A projection lamp turns white LED light into a sunset: yellow shading to orange across the disc. This part makes the colour. Owners will take it out and put in another, by hand, so it should be simple to drop in either way round.

It lies in a round nest of 54.3 mm, on seven narrow seats that reach inwards to about 24.3 mm radius and a wider one that reaches further. The flat back of a 54 mm glass lens rests on it and holds it down. The LED's top is 2 mm behind it and shines over a full hemisphere. The lens's working dome is 50 mm across, and no white light may get round the edge into it.

Anything thicker than 0.3 mm would push the lens too far forward. First fit: 50,000 a year.

I use a dichroic film on polyester. It reflects the colours it rejects where a dyed sheet would soak them up as heat, 2 mm from the LED. Its pass band also shifts with the angle of the light, so one plain film shades from yellow to orange by itself.

The film is 0.2 mm thick: inside the limit, yet stiff enough to pick up by the edge and lay flat on narrow seats.

At 53.5 mm across it has 0.4 mm of room all round and drops into the nest without being aimed. Pushed fully to one side, it still lies 2 mm over the seats and reaches past the 50 mm dome everywhere, so no white light runs straight from the LED into it.

It is a plain disc with no notch or tab, cut on a steel-rule die. Other colours can come off the same die.

The model, in OpenSCAD:

```openscad
// Colour filter.

$fn = 96;

filter_d = 53.5;
filter_t = 0.2;

cylinder(d = filter_d, h = filter_t);
```
